This part closes one end of a 32 mm air cylinder, mounts it, lets air in and cushions the piston. From the mounting shoulder, positive toward the tube: a 6 mm bracket and 7 mm nut sit on an M26 x 1.5 nose on the negative side; the tube's end face is at +17, with a 33.7 x 0.75 thread 8 mm deep and plain 32 mm bore from +27.6; the piston's 30 mm bumper stops at +31, with a 14 mm hexagon reaching 1.7 mm and a 10 mm plunger 21.7 mm further in, which a 10 x 16 x 3.6 lip seal must close on for the last 15 mm. It also takes a G1/8 fitting and an M4 x 0.5 needle, 10.5 mm long with a 7.4 mm head, that throttles the trapped air and must not blow out; proof pressure is 12 bar, the ports of both ends must align within 5 degrees with the caps home on the tube, whose ends are ground to master caps, and 6,000 are made a year.

Everything but the port, needle pocket, bleed hole and flats is round, so the cap is turned from 6061-T6 bar, then milled and anodised.

The spigot reaches +31 as the piston's stop. Its O-ring groove starts at +27.8, in the tube's plain bore. A 24 mm recess, 2.5 mm deep, clears the hexagon, and a 12 mm bore clears the plunger. The seal's groove starts at +23, which puts its lip where the plunger closes it for 15 mm.

Trapped air takes a 2.2 mm bleed hole to the needle, then a 1.5 mm seat back to the main bore. The needle lies opposite the port, under a circlip groove.

Spanner flats, 36 mm across, stop at a 3 mm collar. They are cut with the cap screwed home in a threaded bush, and the port is milled from them, so every port has the same angle to its thread.

The part in FreeCAD (millimetres):

```python
"""End cap."""

import math
import FreeCAD as App
import Part
from FreeCAD import Vector

BORE = 32
EDGE = 0.5  # chamfer on outer edges and lead-ins
RUNNING_PLAY = 0.2  # of the spigot in the tube's bore
CORD_GLAND = 1.2
CORD_GROOVE_W = 2
DRILL_POINT = 118
JOINT_D = 33.7
CAP_D, CAP_L, CAP_EDGE = 40, 17, 0.7
CAP_FLATS, COLLAR_W = 36, 3
NOSE_D = 26
NOSE_L = 16
NOSE_EDGE = 1.2
REGISTER_L = 2
NOSE_RELIEF_D, NOSE_RELIEF_W = 24, 2.5
SPIGOT_D, SPIGOT_L = BORE - RUNNING_PLAY, 14
JOINT_RELIEF_D, JOINT_RELIEF_W, JOINT_L = 32.6, 1.5, 7
SPIGOT_GROOVE_D, SPIGOT_GROOVE_Z = BORE - 2 * CORD_GLAND, CAP_L + 10.8  # the O-ring seals in the plain bore, beyond thread and cone
STOP_Z = CAP_L + SPIGOT_L  # the face that takes the piston's blow
RECESS_D, RECESS_Z = 24, STOP_Z - 2.5
CUSHION_BORE_D, CUSHION_BORE_Z = 12, 4
CUSHION_GROOVE_D, CUSHION_GROOVE_W, CUSHION_GROOVE_Z = 16, 4, STOP_Z - 8
PORT_Z = CAP_L / 2
PORT_D = 9.73
PORT_CORE_D = 8.8
PORT_THREAD_DEPTH, PORT_DEPTH, PORT_SINK_D, PORT_HOLE_D = 8, 9.4, 12, 4  # two depths from the cap's outside, then two diameters
BLEED_D, BLEED_R = 2.2, 10  # from the cushion chamber to the needle
NEEDLE_D = 4
NEEDLE_PITCH = 0.5
SEAT_D, SEAT_R = 1.5, 7.5
NEEDLE_CORE_D, NEEDLE_THREAD_R = NEEDLE_D - NEEDLE_PITCH, 8.5
GLAND_D, GLAND_R, GLAND_DRILL_D, GLAND_FLOOR_R = 7.6, 14.6, 7.5, 14.1  # the floor lies 0.4 under the shut needle's head
GLAND_MOUTH_D, GLAND_LEAD_ANGLE = 7.9, 30
POCKET_D, POCKET_R, POCKET_GROOVE_R = 8, 17.9, 18
NEEDLE_CLIP = dict(t=0.8, lug=2.4, back=1.1, hole=1, gap=2.4, groove=8.4, slot=0.9)  # keeps the needle from blowing out


def half_section(*corners):
    """Half of a round piece's section, from (diameter, z) corners."""
    points = [Vector(d / 2, 0, z) for d, z in corners]
    return Part.Face(Part.makePolygon(points + points[:1]))


def band(inner_d, outer_d, z, width):
    """The section of a groove or recess that starts at z."""
    return half_section((inner_d, z), (outer_d, z), (outer_d, z + width), (inner_d, z + width))


cone = 1 / math.tan(math.radians(DRILL_POINT / 2)) / 2  # height of a drill's cone for each mm of diameter
full_turn = Vector(0, 0, 0), Vector(0, 0, 1), 360
port_side = Vector(CAP_D / 2, 0, PORT_Z)
needle_axis = App.Placement(Vector(0, 0, PORT_Z), App.Rotation(Vector(0, 1, 0), -90))

cap = half_section((0, -NOSE_L), (NOSE_D - 2 * NOSE_EDGE, -NOSE_L), (NOSE_D, -NOSE_L + NOSE_EDGE), (NOSE_D, 0),
                   (CAP_D - 2 * CAP_EDGE, 0), (CAP_D, CAP_EDGE), (CAP_D, CAP_L - CAP_EDGE), (CAP_D - 2 * CAP_EDGE, CAP_L),
                   (JOINT_D, CAP_L), (JOINT_D, CAP_L + JOINT_L - EDGE), (JOINT_D - 2 * EDGE, CAP_L + JOINT_L),
                   (SPIGOT_D, CAP_L + JOINT_L), (SPIGOT_D, STOP_Z - EDGE), (SPIGOT_D - 2 * EDGE, STOP_Z), (0, STOP_Z)).revolve(*full_turn)

# Thread reliefs and the O-ring groove
for groove in (band(JOINT_RELIEF_D, CAP_D, CAP_L, JOINT_RELIEF_W),
               band(NOSE_RELIEF_D, CAP_D, -REGISTER_L - NOSE_RELIEF_W, NOSE_RELIEF_W),
               band(SPIGOT_GROOVE_D, CAP_D, SPIGOT_GROOVE_Z, CORD_GROOVE_W)):
    cap = cap.cut(groove.revolve(*full_turn))

# Recess, cushion bore and seal groove
recess = half_section((0, CUSHION_BORE_Z - cone * CUSHION_BORE_D), (CUSHION_BORE_D, CUSHION_BORE_Z),
                      (CUSHION_BORE_D, RECESS_Z - EDGE), (CUSHION_BORE_D + 2 * EDGE, RECESS_Z), (RECESS_D, RECESS_Z),
                      (RECESS_D, STOP_Z - EDGE), (RECESS_D + 2 * EDGE, STOP_Z), (0, STOP_Z))
for section in recess, band(0, CUSHION_GROOVE_D, CUSHION_GROOVE_Z, CUSHION_GROOVE_W):
    cap = cap.cut(section.revolve(*full_turn))

# Spanner flats, up to the collar
for y in CAP_FLATS / 2, -CAP_FLATS / 2 - CAP_D:
    cap = cap.cut(Part.makeBox(2 * CAP_D, CAP_D, CAP_L - COLLAR_W, Vector(-CAP_D, y, 0)))

# Air port
inward = Vector(-1, 0, 0)
cap = cap.cut(Part.makeCone(PORT_SINK_D / 2, 0, PORT_SINK_D / 2, port_side, inward))
for d, depth in (PORT_D, PORT_THREAD_DEPTH), (PORT_CORE_D, PORT_DEPTH), (PORT_HOLE_D, CAP_D / 2):
    cap = cap.cut(Part.makeCylinder(d / 2, depth, port_side, inward))

# Needle pocket: seat, O-ring bore, thread and circlip groove
lead = (GLAND_MOUTH_D - GLAND_D) / 2 / math.tan(math.radians(GLAND_LEAD_ANGLE))
pocket = half_section((0, 0), (SEAT_D, 0), (SEAT_D, SEAT_R), (NEEDLE_CORE_D, SEAT_R), (NEEDLE_CORE_D, NEEDLE_THREAD_R), (NEEDLE_D, NEEDLE_THREAD_R),
                      (NEEDLE_D, GLAND_FLOOR_R), (GLAND_DRILL_D, GLAND_FLOOR_R), (GLAND_DRILL_D, GLAND_R), (GLAND_D, GLAND_R), (GLAND_D, POCKET_R - lead),
                      (GLAND_MOUTH_D, POCKET_R), (POCKET_D, POCKET_R), (POCKET_D, CAP_D), (0, CAP_D))
for section in pocket, band(0, NEEDLE_CLIP["groove"], POCKET_GROOVE_R, NEEDLE_CLIP["slot"]):
    cap = cap.cut(section.revolve(*full_turn).transformed(needle_axis.toMatrix()))

# Bleed hole
cap = cap.cut(Part.makeCylinder(BLEED_D / 2, RECESS_Z - PORT_Z, Vector(-BLEED_R, 0, PORT_Z)))

result = cap.removeSplitter()
Part.show(result)
```
